Please design the fixed foot of a palletizing robot, 1,000 a year. Datum: the turning axis and the floor; x points forward.

- Floor: M24 bolts at radius 400, at 37.5° and 52.5° in each quarter. Locating sleeves of 45 mm enter 18 mm at 37.5° and 217.5°.
- Turning reducer: 340 mm spigot, face at z = 230, twelve M16 threads at radius 145, open downward. Its face has three oil openings at radius 118, 120° apart, each to be sealed by an O-ring; the one at x = 118 needs a drain reachable from outside.
- Cables rise through the middle, 120 mm clear.
- A 44 mm pin at radius 280 hangs from the turning frame down to z = 220. Stop it near 168° each way. Some cells add a stop held by M12 screws at radius 320.
- Connector box on a flat rear face at x = −385: M6 at y = ±208, z = 60 and 145.

Loads: 13 kN·m tilting, 7.1 kN·m turning, 8.3 kN weight. Keep within 800 mm width and below z = 290. The floor is hosed down.

The base carries tilting moment from a 340 mm spigot out to bolts at radius 400, so I make it a ribbed shell, sand cast in ductile iron and painted. Welding the same shape would take many seams.

The round wall and the deck are 17 mm thick. Eight 16 mm ribs tie the outer wall to the reducer seat. Only the four corner feet touch the floor; the rim stays 18 mm up, so little area is milled. With four bolts fitted, at x = ±317 and y = ±244, 13 kN·m toward one corner pulls at most 13,000 / 0.8 = 16 kN on the bolt at the opposite corner, easy for M24.

The M16 heads sit under the deck, so the base is bolted on before it is anchored. A lug at the rear, up to z = 262, overlaps the stop pin by 42 mm. Of the twenty tapped pads at 15° steps, nineteen take the extra stop; at +95° the boss of the gauge seat stands 5 mm above the pad, so no stop may be fitted there. The drain runs forward from the front oil opening to a plug at x = 202.

The model, in build123d:

```python
"""Base."""

import math
from collections import namedtuple
from functools import cache
from build123d import *

LEFT, RIGHT = 1, -1
SIDES = (LEFT, RIGHT)
UP, DOWN, BACK = (0, 0, 1), (0, 0, -1), (-1, 0, 0)
DRAFT, STOCK, LEAD_IN = 2, 3, 1
BREAK = 0.5  # chamfer on the cut edges that a hand meets
PLUG_PITCH = 1.5  # oil plugs, DIN 908 M16x1.5
PITCH = {3: 0.5, 4: 0.7, 5: 0.8, 6: 1, 8: 1.25, 10: 1.5, 12: 1.75, 16: 2, 20: 2.5, 24: 3}
CLEAR = {3: 3.4, 4: 4.5, 5: 5.5, 6: 6.6, 8: 9, 10: 11, 12: 13.5, 16: 17.5}
BASE_R, BASE_RIM, BASE_DECK, BASE_TOP, BASE_WALL = 352, 18, 185, 235, 17
BASE_REAR, BASE_REAR_Y = -385, 227
FOOT_X, FOOT_Y, FOOT_TOP = 382, 360, 48
ANCHOR_R, ANCHOR_ANGLES = 400, (37.5, 52.5)  # eight holes for M24 floor bolts; four are fitted
ANCHOR_SEAT = FOOT_TOP - 2
SLEEVE_D = 45
SLEEVE_DEPTH = 18
PAD_ANGLES, PAD_TOP, PAD_HOLE_R = range(20, 156, 15), 196, 320  # seats of the movable stop
GEAR_1_OUT_D = 340
GEAR_1_OUT_R = 145
STOP_X = 280
STOP_LUG_TOP = 262
BASE_BOLT_Z = 204
BASE_ROOF = 201
BASE_MOUNTS = [((x, y, BASE_DECK - BASE_WALL), DOWN, (0, s, 0)) for x, y, s in ((-280, 27, LEFT), (-250, -7, RIGHT))]
HUB_RECESS = 5


def polar(r, angle, x=0, y=0):
    return (x + r * math.cos(math.radians(angle)), y + r * math.sin(math.radians(angle)))


def ring(r, count, x=0, y=0, start=None):
    """A bolt circle; its holes straddle the centre lines unless a start is given."""
    return [polar(r, (180 / count if start is None else start) + 360 * k / count, x, y) for k in range(count)]


ANCHORS = [polar(ANCHOR_R, q + a) for q in (0, 90, 180, 270) for a in ANCHOR_ANGLES]
SLEEVES = [ANCHORS[0], ANCHORS[4]]


def corners(points, r=0):
    """The corner arcs (x, y, radius; hollow ones negative) of an anticlockwise polygon of (x, y) or (x, y, radius)."""
    arcs = []
    for a, b, c in zip([points[-1], *points], points, [*points[1:], points[0]]):
        u, v = (Vector(*a[:2]) - Vector(*b[:2])).normalized(), (Vector(*c[:2]) - Vector(*b[:2])).normalized()
        radius = b[2] if len(b) > 2 else r
        centre = Vector(*b[:2]) + (u + v) * radius / abs(u.cross(v).Z)
        arcs.append((centre.X, centre.Y, math.copysign(radius, v.cross(u).Z)))
    return arcs


def oblong(x0, y0, x1, y1, r):
    return corners([(x0, y0), (x1, y0), (x1, y1), (x0, y1)], r)


def outline(arcs, inset=0):
    """The face inside a taut line that runs anticlockwise round arcs (x, y, radius)."""
    arcs = [(Vector(x, y), r - inset) for x, y, r in arcs]
    if len(arcs) == 1:
        return Face(Wire.make_circle(arcs[0][1], Plane(arcs[0][0])))
    normals = [math.atan2((b - a).Y, (b - a).X) - math.acos((r - s) / (b - a).length) for (a, r), (b, s) in zip(arcs, arcs[1:] + arcs[:1])]
    on = lambda arc, t: arc[0] + Vector(math.cos(t), math.sin(t)) * arc[1]
    edges = []
    for k, arc in enumerate(arcs):
        start, end = normals[k - 1], normals[k]
        sweep = (end - start) % math.tau if arc[1] > 0 else -((start - end) % math.tau)
        edges += [Edge.make_three_point_arc(on(arc, start), on(arc, start + sweep / 2), on(arc, end)),
                  Edge.make_line(on(arc, end), on(arcs[(k + 1) % len(arcs)], end))]
    return Face(Wire(edges))


def pad(arcs, z0, z1, edge=0, draft=DRAFT, plane=Plane.XY):
    """An outline at z0, drawn with draft to z1, where its edge is rounded."""
    way = plane.z_dir * math.copysign(1, z1 - z0)
    with BuildPart() as part:
        extrude(plane.offset(z0) * outline(arcs), abs(z1 - z0), dir=way)
    solid = part.solid()
    if draft:
        flanks = [f for f in solid.faces() if abs(f.normal_at().dot(way)) < 0.5]
        solid = solid.draft(flanks, Plane(plane.offset(z0).origin, z_dir=way), draft)
    return solid.fillet(edge, solid.faces().sort_by(Axis((0, 0, 0), way))[-1].edges()) if edge else solid


def cheek(arcs, y0, y1, edge=0, draft=DRAFT):
    """A pad whose outline is drawn in the side view (x, z)."""
    return pad(arcs, -y0, -y1, edge, draft, Plane.XZ)


def turned(profile):
    """The solid of a profile (radius, z) about Z."""
    with BuildPart() as part:
        with BuildSketch(Plane.XZ):
            with BuildLine():
                Polyline(*profile, close=True)
            make_face()
        revolve(axis=Axis.Z)
    return part.part


def eased(profile):
    """A profile whose corners (radius, z, chamfer) are chamfered."""
    points = []
    for a, b, c in zip([profile[-1], *profile], profile, [*profile[1:], profile[0]]):
        toward = lambda p: tuple(round(v + (w - v) * b[2] / math.dist(p[:2], b[:2]), 4) for v, w in zip(b[:2], p[:2]))
        points += [toward(a), toward(c)] if len(b) > 2 else [b]
    return points


def facing(at, out):
    return Plane(at, z_dir=out).location


class Seat(namedtuple("Seat", "name at out face steps back boss sunk", defaults=((), None, None, None))):
    """A machined round face of diameter `face`, its bores (diameter, depth), and a spot face (diameter, depth) behind the wall.
    Its rim is broken where it tops a boss of diameter `boss`, or lies `sunk` below the skin."""

    def tool(self):
        over, r, level = STOCK + 2, self.face / 2, 0
        if self.boss:
            profile = [(0, over), (r, over), (r, -2 * BREAK), (self.boss / 2 + BREAK, -2 * BREAK), (self.boss / 2 - BREAK, 0)]
        elif self.sunk:
            profile = [(0, over), (r + BREAK + over - self.sunk, over), (r, self.sunk - BREAK), (r, 0)]
        else:
            profile = [(0, over), (r, over), (r, 0)]
        for d, depth in self.steps:
            profile += [(d / 2, -level, LEAD_IN), (d / 2, -depth)]
            level = depth
        if self.back:
            d, depth = self.back
            profile[-1:] = [(profile[-1][0], -depth), (d / 2, -depth), (d / 2, -level)]
        return [facing(self.at, self.out) * turned(eased([*profile, (0, -level)]))]


class Holes(namedtuple("Holes", "name points out d depth tap spot fine sink", defaults=(False, None, None, None))):
    """Drilled or tapped holes; `spot` (diameter, height) is cleared above their mouths; `fine` is a pitch that isn't coarse; `sink` is the diameter of a countersink."""

    @property
    def pitch(self):
        return self.fine or PITCH[self.d]

    @property
    def drill(self):
        return {8: 6.8, 12: 10.2}.get(self.d, self.d - self.pitch) if self.tap else self.d

    @property
    def drilled(self):
        return self.depth + (3 * self.pitch if self.tap else 0)

    def tool(self):
        mouth, over = self.spot or (self.sink or self.d, 1)
        lip = [(mouth / 2, 0), (self.d / 2, (self.d - mouth) / 2 if self.sink else 0)] if mouth > self.d else []
        profile = [(0, over), (mouth / 2, over), *lip, (self.d / 2, -self.depth)]
        if self.tap:
            profile += [(self.drill / 2, -self.depth), (self.drill / 2, -self.drilled)]
        hole = turned([*profile, (0, -self.drilled - 0.18 * self.drill)])
        return [facing(p, self.out) * hole for p in self.points]

    def threads(self):
        return [{"male": False, "d": self.d, "pitch": self.pitch, "from": p, "to": Vector(p) - Vector(self.out) * self.depth} for p in self.points]


def machine(cuts):
    for cut in cuts:
        add(cut.tool(), mode=Mode.SUBTRACT, clean=False)


def at_z(points, z):
    return [(x, y, z) for x, y in points]


def both_sides(shape):
    return [shape, shape.mirror(Plane.XZ)]


def four_corners(shape):
    return both_sides(shape) + both_sides(shape.mirror(Plane.YZ))


def mount_holes(mounts):
    return [Holes("tie mount", [at], out, 6, 12, True) for at, out, _ in mounts]


FOOT_NICHE = corners([(299, 189), (430, 241), (430, 400), (223, 400), (188, 300)], 14)
FRONT_NICHE = corners([(-58, 85), (58, 85), (112, 230), (-112, 230)], 16)
SYNC_PAD = (-337, 172, 212)
DECK_PADS = [(-362, s * 95, BASE_DECK + 8) for s in SIDES]
SYNC_R = 234
SYNC_FOOT = 42
SYNC_SCREWS = (6, 18)
GAUGE_SEAT = (*polar(STOP_X, 95), PAD_TOP + 2)  # takes the gauge pin that the stop pin touches when axis 1 is calibrated
BOX_SCREWS = [(BASE_REAR, s * 208, z) for s in SIDES for z in (60, 145)]
EARTH_SCREW = (BASE_REAR, -208, 85)
OIL_WAYS = ring(118, 3, start=0)
BASE_DRAIN = ((202, 0, 212), (1, 0, 0))
BASE_CUTS = [
    *[Seat("floor pad", (*p, 0), DOWN, 102, [(SLEEVE_D, SLEEVE_DEPTH)] if p in SLEEVES else ()) for p in ANCHORS + ring(ANCHOR_R - 3, 4)],
    *[Seat("rim notch", (*polar(BASE_R, a), BASE_RIM + 4.5), DOWN, 14) for a in (-90, 0, 90)],  # they mark the base's axes
    Holes("gearbox bolts", at_z(ring(GEAR_1_OUT_R, 12), BASE_BOLT_Z), DOWN, CLEAR[16], 34, spot=(32, 8)),
    Seat("gearbox pilot", (0, 0, BASE_TOP), UP, 400, [(GEAR_1_OUT_D, HUB_RECESS), (180, 40)], boss=389.5),
    *mount_holes(BASE_MOUNTS),
    Holes("sync plate", [(run - SYNC_R - SYNC_FOOT, 0, STOP_LUG_TOP) for run in SYNC_SCREWS], UP, 4, 10, True),
    Holes("gauge seat", [GAUGE_SEAT], UP, 16, 15, True, (28, 6), PLUG_PITCH),
    Holes("deck pads", [SYNC_PAD, *DECK_PADS], UP, 8, 14, True, sink=8 + 2 * BREAK),
    Holes("oil ways", at_z(OIL_WAYS, BASE_TOP - HUB_RECESS - 2), UP, 10, 16, spot=(21.5, 3)),
    Holes("oil drain", [BASE_DRAIN[0]], BASE_DRAIN[1], 16, 15, True, fine=PLUG_PITCH),
    Holes("drain way", [(185, 0, BASE_DRAIN[0][2])], BASE_DRAIN[1], 8, 68),
    *[Seat("washer face", (*p, ANCHOR_SEAT), UP, 48, sunk=FOOT_TOP - ANCHOR_SEAT) for p in ANCHORS],
    Holes("anchors", at_z(ANCHORS, ANCHOR_SEAT), UP, 30, FOOT_TOP, sink=30 + 2 * BREAK),
    Holes("movable stop", [(*polar(PAD_HOLE_R, s * a), PAD_TOP) for s in SIDES for a in PAD_ANGLES], UP, 12, 14, True, sink=12 + 2 * BREAK),
    Holes("jacking holes", [(u * x, v * 318, FOOT_TOP) for u in SIDES for v in SIDES for x in (305, 348)], UP, 16, FOOT_TOP + 4, sink=16 + 2 * BREAK),
    Holes("box and earth screws", [*BOX_SCREWS, EARTH_SCREW], BACK, 6, 14, True)]


@cache
def base_body():
    buttress = Solid.make_loft([Pos(0, 0, z) * outline(corners(p, 7)).outer_wire() for z, p in (
        (FOOT_TOP - 8, [(262, 146), (FOOT_X - 1, 195), (FOOT_X - 1, 240), (230, FOOT_Y - 1), (181, FOOT_Y - 1), (146, 262)]),
        (BASE_DECK - 5, [(262, 151), (316, 173), (316, 215), (210, 314), (170, 314), (151, 262)]))], ruled=True)
    with BuildPart() as body:
        add(pad([(0, 0, BASE_R)], BASE_RIM, BASE_DECK, 9))
        add(pad([(0, 0, 200)], BASE_DECK, BASE_TOP + STOCK, draft=6))
        fillet(body.edges(Select.NEW).filter_by(GeomType.CIRCLE) or body.edges().filter_by(lambda e: abs(e.length - math.tau * 200) < 1), 22)
        add(pad(oblong(BASE_REAR - 12, -BASE_REAR_Y, -235, BASE_REAR_Y, 10), BASE_RIM, BASE_DECK, 4, 1))
        split(bisect_by=Plane.YZ.offset(BASE_REAR))
        foot = corners([(262, 143), (FOOT_X, 193), (FOOT_X, FOOT_Y, 26), (179, FOOT_Y), (143, 262)], 10)
        add(four_corners(pad(foot, BASE_RIM, FOOT_TOP, 5)))
        add(four_corners(buttress))
        add(four_corners(pad([(*p, 44) for p in ANCHORS[:2]], BASE_RIM, -STOCK, 7, draft=12)))  # what is left of the round breaks the edge of the sole
        stop_pad = pad(corners([(246, -17), (338, -23), (338, 23), (246, 17)], 7), BASE_DECK - 12, PAD_TOP, 2, 8)
        add([Rot(0, 0, s * a) * stop_pad - pad(FRONT_NICHE, 200, 400, draft=0, plane=Plane.YZ) for s in SIDES for a in PAD_ANGLES])
        add(pad(oblong(-335, -38, -240, 38, 14), BASE_DECK - 1, STOP_LUG_TOP, 6, 4))  # the fixed stop of axis 1
        add(Pos(*SYNC_PAD[:2]) * pad(oblong(-32, -30, 32, 30, 9), BASE_DECK - 1, SYNC_PAD[2], 4, 6))  # calibration pad
        add([Pos(x, y) * pad(oblong(-14, -22, 14, 22, 6), BASE_DECK - 1, z, 2, 8) for x, y, z in DECK_PADS])
        add(pad([(*GAUGE_SEAT[:2], 24)], BASE_DECK - 1, GAUGE_SEAT[2] + STOCK, 2, 8))
        add(four_corners(pad(FOOT_NICHE, FOOT_TOP, BASE_TOP, draft=-DRAFT)), mode=Mode.SUBTRACT)
        add(pad([(0, BASE_DRAIN[0][2], 19)], 185, BASE_DRAIN[0][0], draft=0, plane=Plane.YZ))
        add(pad([(0, BASE_DRAIN[0][2], 17)], BASE_DRAIN[0][0], 240, draft=0, plane=Plane.YZ), mode=Mode.SUBTRACT)
        add(pad(FRONT_NICHE, 232, 400, draft=0, plane=Plane.YZ), mode=Mode.SUBTRACT)
    return body.part


@cache
def base_room():
    with BuildPart() as room:
        add(pad([(0, 0, BASE_R - BASE_WALL + 1)], -10, BASE_DECK - BASE_WALL, 12))
        add(pad([(0, 0, 178)], BASE_DECK - 30, BASE_ROOF, 8, 6))
        add(pad(oblong(BASE_REAR - 60, -193, -200, 193, 20), -10, BASE_DECK - BASE_WALL, 8, 1))
        add(four_corners(pad(corners([(294, 171), (430, 225), (430, 400), (205, 400), (170, 295)], 20), -20, BASE_DECK, draft=-DRAFT)), mode=Mode.SUBTRACT)
        add(pad([(y, z, r + BASE_WALL) for y, z, r in FRONT_NICHE], 232 - BASE_WALL, 400, draft=0, plane=Plane.YZ), mode=Mode.SUBTRACT)
        rib = cheek(corners([(345, 25), (345, 190), (182, 190), (182, 150)], 4), -8, 8, draft=0)
        add([Rot(0, 0, s * a) * rib for s in SIDES for a in (45, 75, 105, 135)], mode=Mode.SUBTRACT)
    return room.part


with BuildPart() as base:
    add(base_body())
    add(base_room(), mode=Mode.SUBTRACT)
    machine(BASE_CUTS)

result = base.part
```
